Behind an overhead beam, an energy chain and fixed cables lie in an open trough, made of four lengths on a 1,640 mm pitch. Datum for each: the middle of its floor.

- The chain is 160 mm wide and 50 mm high, and must be guided sideways. Its returning run may sag onto it.
- Each length rests on two arms at x ±420, with M6 screws at y ±57.
- In one length the chain's end is screwed down with M6 at x −686.5, y ±45.
- Two slide bars, 15 mm wide, are screwed down across a joint, at x −185 and +315, y ±72.
- In one length a 26 mm hose, and in another an 8 mm hose, passes through the floor near x −230, y 34, at a slant.
- Chain and lines weigh about 100 N a metre. Dusty hall.
- 160 a year; any length should fit any place.

One drawing serves all four places: every tray has every hole, although only some are used. That saves sorting 160 a year by position.

It is a channel with two bends in 2 mm galvanised sheet, laser cut, with no painting. The inside is 180 mm wide, so the chain has 10 mm to each side. The walls are 70 mm high and stand 18 mm above the chain's lower run, so they also keep the returning run in line where it sags. They stiffen the floor between arms 840 mm apart as well.

Each tray is 1,639 mm long and leaves 1 mm at each joint. The hose goes through a slot of 150 × 32 mm, long enough for it to pass at a slant and wide enough for an edge strip. All screw holes are 6.6 mm.

CAD program (build123d, mm):

```python
"""Tray."""

import math
from build123d import *

TRAY_START = -4200
TRAY_L = 1640
TRAY_W = 184
TRAY_H = 70
TRAY_T = 2
TRAY_COUNT = 4
GLIDE_Y = 72
GLIDE_SHIFT = 65
GLIDE_SCREW_X = 250
TRAY_SLOT_X = -230
TRAY_SLOT_L = 150
TRAY_SLOT_W = 32
TRAY_ARM_X = 420
TRAY_SCREW_Y = 57
X_LINK = (91, 50, 160, 16)
X_CHAIN_START = -741
CHAIN_SCREW_Y = 45
X_LINES = {"earth": 5, "X motor": 14, "X encoder": 9, "control": 10, "air": 10, "Z motor": 14, "balance": 26, "Z encoder": 9}  # diameters, from the front
LANE_GAP = 3
CLEAR = {3: 3.4, 4: 4.5, 5: 5.5, 6: 6.6, 8: 9, 10: 11, 12: 13.5, 16: 17.5, 20: 22}
UP = (0, 0, 1)
UNDER = (Align.CENTER, Align.CENTER, Align.MAX)


def pair(half, centre=0):
    return (centre - half, centre + half)


def row(length, pitch, start=0):
    """As many places at this pitch as the length takes, centred on it."""
    count = math.ceil(length / pitch)
    return tuple(start + length / 2 + (k - (count - 1) / 2) * pitch for k in range(count))


def grid(xs, ys, zs):
    xs, ys, zs = (v if isinstance(v, (tuple, list)) else (v,) for v in (xs, ys, zs))
    return [Vector(x, y, z) for x in xs for y in ys for z in zs]


def seats(spots, way):
    """A place at each spot, with its z along the way that the face looks."""
    return [Plane(spot, z_dir=way).location for spot in spots]


def holes(spots, way, d, depth):
    with Locations(*seats(spots, way)):
        Cylinder(d / 2, depth, align=UNDER, mode=Mode.SUBTRACT)


def folded(line, t, radius):
    """The section of a strip along this middle line, with square bends of this inside radius."""
    points = [Vector(p) for p in line]
    ways = [(b - a).normalized() for a, b in zip(points, points[1:])]
    lefts = [Vector(-w.Y, w.X) * t / 2 for w in ways]
    shifts = [lefts[0], *(a + b for a, b in zip(lefts, lefts[1:])), lefts[-1]]
    with BuildSketch() as section:
        Polygon(*[p - s for p, s in zip(points, shifts)], *[p + s for p, s in zip(points, shifts)][::-1], align=None)
        for point, shift, a, b in zip(points[1:], shifts[1:], ways, ways[1:]):
            inward = shift * a.cross(b).Z
            fillet(section.vertices().sort_by_distance(point + inward)[0], radius)
            fillet(section.vertices().sort_by_distance(point - inward)[0], radius + t)
    return section.sketch


def lanes(lines, gap):
    """Lines side by side, about their middle: the place and the diameter of each."""
    edge, places = -(sum(lines.values()) + gap * (len(lines) - 1)) / 2, {}
    for name, d in lines.items():
        places[name] = (edge + d / 2, d)
        edge += d + gap
    return places


TRAY_XS = row(TRAY_COUNT * TRAY_L, TRAY_L, TRAY_START)
X_LANES = lanes(X_LINES, LANE_GAP)
X_CHAIN_HOLE = X_CHAIN_START - X_LINK[0] / 2 - TRAY_XS[2]


def channel(width, height, t):
    side = (width - t) / 2
    return folded([(-side, height), (-side, t / 2), (side, t / 2), (side, height)], t, t)


with BuildPart() as tray:
    extrude(Plane.YZ * channel(TRAY_W, TRAY_H, TRAY_T), TRAY_L / 2 - 0.5, both=True)
    holes(grid(pair(TRAY_ARM_X), pair(TRAY_SCREW_Y), TRAY_T) + grid(X_CHAIN_HOLE, pair(CHAIN_SCREW_Y), TRAY_T), UP, CLEAR[6], TRAY_T)
    holes(grid(pair(GLIDE_SCREW_X, GLIDE_SHIFT), pair(GLIDE_Y), TRAY_T), UP, CLEAR[6], TRAY_T)
    with BuildSketch(), Locations((TRAY_SLOT_X, X_LANES["balance"][0])):
        SlotOverall(TRAY_SLOT_L, TRAY_SLOT_W)
    extrude(amount=TRAY_T, mode=Mode.SUBTRACT)

result = tray.part
```
